A drone's satellite antenna and compass sit in a T-shaped mast that folds into the top of the body. The mast is a hollow moulding open underneath; this part closes it and holds the electronics.

Mast folded; x from the centreline, y rearward, z up from the shells' seam:
- Mast's rim: z 28 along the stem, a ramp from (y 76.5, z 28) to (79.5, 3.4), then z 3.4 under the head. Half width 6.1 mm at the stem (the walls draw in by 0.6° from 6.4 mm at z 2), 21 mm at the head, rear end y 104.5.
- The hinge needs everything ahead of y 50.5.
- Body beneath: z 25.5 under the stem, 1.6 under the head.
- Screw bosses in the mast end at z 14, at (±12.5, 96.5). They take 2.2 x 6.5 mm thread-forming screws with 4.2 mm heads.
- Satellite board: 30 x 20 x 1 mm, upright, rear face at y 88.5, lower edge at z 3.4.
- Copper shield: 22 x 14 x 0.3 mm, upright, front face at y 84.

It must let radio through and stay non-magnetic. It shows in flight. 30,000 a year.

Radio and compass rule out metal, and the part is seen beside its mast, so it is moulded PC-ABS. It is a stepped sheet 1.3 mm thick (1.45 mm on the ramp) that follows the mast's rim along stem, ramp and head, and starts at y 51 to leave the hinge free. That keeps it 1.2 mm above the body under the stem and 0.5 mm under the head.

The bosses end high inside the head, so two wells rise 10.6 mm to meet them. The screw heads disappear inside, on floors 1.3 mm thick.

Two slotted posts grip the edges of the satellite board. Their slots are 1.1 mm wide for a 1 mm board, and 5 mm of height keeps it upright until it is glued. A low rib gives the shield a face to stick to at y 84. Board and shield go on before the cover closes the mast, so they can be wired in the open. The ramp leans, and the posts and the shield's rib are drafted, so the mould opens straight. With upright sides the rib would drag on the steel over its 2.8 mm of height; 1° takes 0.05 mm off each side at the top, and the shield's glue fills that.

The model, in CadQuery:

```python
"""Mast cover."""

import math
import cadquery as cq

DRAFT = 1
SCREW_CLEAR = 2.5
WELL_D = 4.8
MAST_OUTLINE = ((6.4, 28, 0), (6.4, 77.5, 7), (21, 84, 8), (21, 98, 6), (13, 104.5, 12))
MAST_DRAFT = 0.6
HINGE_Z = 32.8
KNUCKLE_R = 4.8
HEAD_RIM, RAMP_Y = 3.4, (76.5, 79.5)
FRAME_Y = (26.8, 50)
HEAD_SCREW, HEAD_BOSS = (12.5, 96.5), 14
GPS_Y = 88.5
GPS_W = 30
GPS_T = 1
SHIELD_Y = 84.3
SHIELD_W = 22
SHIELD_T = 0.3


def pairs(*spots):
    """Each (x, y) and its twin on the other side."""
    return [(side * x, y) for x, y in spots for side in (1, -1)]


def symmetric(half):
    """A level outline from the corners (x, y, radius) of its +x half, front to rear."""
    corners = [*half, *((-x, y, r) for x, y, r in half[::-1] if x)]
    points = [c[:2] for c in corners]
    outline = cq.Sketch().polygon([*points, points[0]])
    for x, y, r in corners:
        if r:
            outline = outline.vertices(cq.selectors.NearestToPointSelector((x, y, 0))).fillet(r).reset()
    return outline


def post(d, z0, z1, draft=DRAFT, at=(0, 0)):
    """A round post of diameter d at z0, which narrows toward z1 above it."""
    high = z1 - z0
    return cq.Solid.makeCone(
        d / 2, d / 2 - high * math.tan(math.radians(draft)), high, cq.Vector(*at, z0), cq.Vector(0, 0, 1)
    )


STEM_RIM = HINGE_Z - KNUCKLE_R
WALL = 1.3
FRONT = FRAME_Y[1] + 1

# closes stem and head from below
band = (
    cq.Workplane("YZ")
    .polyline([
        (FRONT, STEM_RIM),
        (RAMP_Y[0], STEM_RIM),
        (RAMP_Y[1], HEAD_RIM),
        (140, HEAD_RIM),
        (140, HEAD_RIM - WALL),
        (RAMP_Y[1] - WALL, HEAD_RIM - WALL),
        (RAMP_Y[0] - WALL, STEM_RIM - WALL),
        (FRONT, STEM_RIM - WALL),
    ])
    .close()
    .extrude(60, both=True)
)
cover = (
    cq.Workplane("XY", origin=(0, 0, HEAD_RIM - 1.4))
    .placeSketch(symmetric(MAST_OUTLINE))
    .extrude(30, taper=MAST_DRAFT)
    .intersect(band)
)

# screw wells
for p in pairs(HEAD_SCREW):
    cover = cover.union(cq.Workplane(obj=post(WELL_D + 2.6, HEAD_RIM - 0.5, HEAD_BOSS, DRAFT, p)))
for p in pairs(HEAD_SCREW):
    cover = cover.cut(cq.Workplane(obj=post(WELL_D + 0.3, HEAD_RIM - 1.4, HEAD_BOSS - 1.3, DRAFT, p)))
cover = cover.cut(cq.Workplane("XY").pushPoints(pairs(HEAD_SCREW)).circle(SCREW_CLEAR / 2).extrude(30))

# slotted posts for the satellite board, and a rib for its shield
cover = cover.union(
    cq.Workplane("XY", origin=(0, 0, HEAD_RIM))
    .pushPoints(pairs((GPS_W / 2 - 0.3, GPS_Y - GPS_T / 2)))
    .rect(3.4, 3.8)
    .extrude(5, taper=DRAFT)
)
slot_grow = 2 * 6 * math.tan(math.radians(0.6))
cover = cover.cut(
    cq.Workplane("XY", origin=(0, GPS_Y - GPS_T / 2, HEAD_RIM))
    .rect(GPS_W + 0.1, GPS_T + 0.1)
    .workplane(offset=6)
    .rect(GPS_W + 0.1 + slot_grow, GPS_T + 0.1 + slot_grow)
    .loft()
)
cover = cover.union(
    cq.Workplane("XY", origin=(0, SHIELD_Y - SHIELD_T - 0.55, HEAD_RIM))
    .rect(SHIELD_W - 6, 1.1)
    .extrude(2.8, taper=DRAFT)
)

result = cover
```
